A toy drawing robot of 0.94 N moves because an unbalanced piece on its motor shaft shakes it, and we need 30,000 of that piece a year. The 2.0 mm shaft stands 10 mm out of the motor's face, through a fixed bearing boss 1.6 mm high that the piece must clear, and runs at about 9,700 rpm under load with 3.5 mN·m at stall. It should pull with at least 2.5 N at that speed, stay on by itself, keep within 25 mm of the axis and 25 mm of the motor's face, and be harmless to a child's finger, since nothing covers it.

A pull of 2.5 N at 1,016 rad/s needs 2.4 g·mm of unbalance. That is little enough for a plastic arm, so no metal weight is needed. I mould it in HDPE, which is tough and soft to the touch.

The arm reaches 17.5 mm. Its outer 9.5 mm is 5.7 mm thick: about 0.2 g at 12.7 mm, or 2.5 g·mm. The thinner root adds 0.5. Together they pull with 3.1 N. At stall, the tip pushes with 3.5 / 17.5 = 0.2 N. The blow of the running arm is worse: the tip moves at 1,016 × 0.0175 = 18 m/s, and arm and rotor, with about 160 g·mm² of inertia, carry 0.5 × 1.6e-7 × 1,016² = 0.08 J. That is an 8 g coin after a fall of 1 m: a finger feels a rap, but isn't injured.

The hub starts 3 mm above the boss, which leaves 5.4 mm of shaft for the bore. The bore is 1.98 mm with three ribs reaching in to 1.8 mm; they crush and take up the scatter of the moulding. It ends just below the arm.

The mould parts on the arm's centre line. A slide cores the thick end from the tip, 2.2 mm wide and 9 mm deep, so that it doesn't sink.

CAD program (CadQuery, mm):

```python
"""Eccentric. Z is the shaft's axis; z = 0 is the foot of the hub, 4.6 mm above the motor's face."""

from math import radians, tan
import cadquery as cq

DRAFT = 0.6                     # degrees, on the hub and the arm's core; the bore is straight
LEAD_IN = 0.3
BOSS_H = 1.6
SHAFT_OUT = 10
ECC_GAP, HUB_D, HUB_H = 3, 4.8, 10.6
ARM_Z, ARM_D, ARM_STEP, WEIGHT_D, ARM_L = 8, 4.8, 8, 5.7, 17.5
ECC_BORE, ARM_CORE_D, ARM_CORE_L = 1.98, 2.2, 9
RIB_R, RIB_BORE, RIBS = 0.4, 1.8, 3                     # crush ribs in the bore
ECC_BORE_L = SHAFT_OUT - BOSS_H - ECC_GAP


def on_axis(*points):
    """A half section (r, z) revolved about Z."""
    return cq.Workplane("XZ").polyline(points).close().revolve(360, (0, 0, 0), (0, 1, 0))


def taper(length):
    """What the draft takes off a radius over this length."""
    return length * tan(radians(DRAFT))


def crush_rib():
    return on_axis((0, LEAD_IN), (RIB_R / 2, LEAD_IN), (RIB_R, 3 * LEAD_IN), (RIB_R, ECC_BORE_L), (0, ECC_BORE_L))


rib = crush_rib().val()
ribs = (
    cq.Workplane("XY")
    .polarArray(RIB_BORE / 2 + RIB_R, 0, 360, RIBS)
    .eachpoint(lambda loc: rib.moved(loc))
)

hub = (
    on_axis((0, 0), (HUB_D / 2, 0), (HUB_D / 2 + taper(ARM_Z), ARM_Z), (HUB_D / 2 + taper(ARM_Z) - taper(HUB_H - ARM_Z), HUB_H), (0, HUB_H))
    .faces(">Z").edges().fillet(0.3)
)
arm = (
    cq.Workplane("XY", origin=(0, 0, ARM_Z))
    .polyline([(0, 0), (ARM_L, 0), (ARM_L, WEIGHT_D / 2 - 0.3), (ARM_L - 0.3, WEIGHT_D / 2), (ARM_STEP + 1.5, WEIGHT_D / 2), (ARM_STEP, ARM_D / 2), (0, ARM_D / 2)])
    .close()
    .revolve(360, (0, 0, 0), (1, 0, 0))
)
bore = on_axis((0, 0), (ECC_BORE / 2 + LEAD_IN, 0), (ECC_BORE / 2, LEAD_IN), (ECC_BORE / 2, ECC_BORE_L), (0, ECC_BORE_L))
arm_core = cq.Workplane(obj=cq.Solid.makeCone(
    ARM_CORE_D / 2 - taper(ARM_CORE_L), ARM_CORE_D / 2, ARM_CORE_L,
    pnt=cq.Vector(ARM_L - ARM_CORE_L, 0, ARM_Z), dir=cq.Vector(1, 0, 0),
))

result = hub.union(arm).cut(bore).union(ribs).cut(arm_core)
```
